- Seals the lid over an electronics recess in the frame of an industrial robot that is hosed down; IP67 is wanted.
- Datum: the centre of the recess, x and y in the plane of the lid.
- Below: a milled iron seat with an opening of about 138 × 124 mm, corners of 10 mm.
- Above: a flat steel lid, 170 × 160 × 3 mm, corners of 12 mm.
- Twelve M5 screws pass through at x = ±76 and ±25.3 with y = ±71, and at x = ±76 with y = ±23.7.
- A circuit board of 130 × 116 mm hangs under the lid and must pass through when the lid is lifted.
- Oil mist and water outside; no pressure inside.
- 400 a year.

The lid is only 3 mm thick, so the seal must be soft enough to close without bowing it between screws about 50 mm apart. I take nitrile sheet of 50 Shore A, which stands oil and water, 2 mm thick. Tightened to 1.6 mm it is squeezed by a fifth, which takes up small waves in lid and seat.

The outline follows the lid, 170 × 160 mm with 12 mm corners, so nothing sticks out to be torn. The opening is 138 × 124 mm with 10 mm corners, and leaves the board 4 mm along its sides and 1.5 mm at its square corners, so it still passes. That gives a band 16 mm wide on two sides and 18 mm on the others. The twelve holes are 5.5 mm, with at least 4.2 mm of rubber between hole and opening. A steel-rule die cuts outline, opening and holes in one stroke, and is cheap enough for 400 a year.

The part in CadQuery (millimetres):

```python
"""Board gasket."""

import cadquery as cq

GASKET = 2
PASS = {3: 3.4, 4: 4.5, 5: 5.5, 6: 6.6, 8: 9, 10: 11, 12: 13.5, 16: 17.5, 20: 22, 24: 26}  # ISO 273 medium
BOX_SIZE = (170, 160)


def border(w, h, along, up):
    """Evenly spaced spots round a rectangle, with so many gaps along it and up it."""
    return [(round(w * (i / along - 0.5), 1), round(h * (k / up - 0.5), 1)) for k in range(up + 1) for i in range(along + 1) if i in (0, along) or k in (0, up)]


BOX_HOLES = border(BOX_SIZE[0] - 18, BOX_SIZE[1] - 18, 3, 3)
MEASURING_BOARD = (130, 116)


def plate(w, h, r, thickness):
    """A flat piece from z = 0, with rounded corners."""
    return cq.Workplane("XY").rect(w, h).extrude(thickness).edges("|Z").fillet(r)


opening = plate(MEASURING_BOARD[0] + 8, MEASURING_BOARD[1] + 8, 10, GASKET)
holes = cq.Workplane("XY").pushPoints(BOX_HOLES).circle(PASS[5] / 2).extrude(GASKET)

result = plate(*BOX_SIZE, 12, GASKET).cut(opening).cut(holes)
```
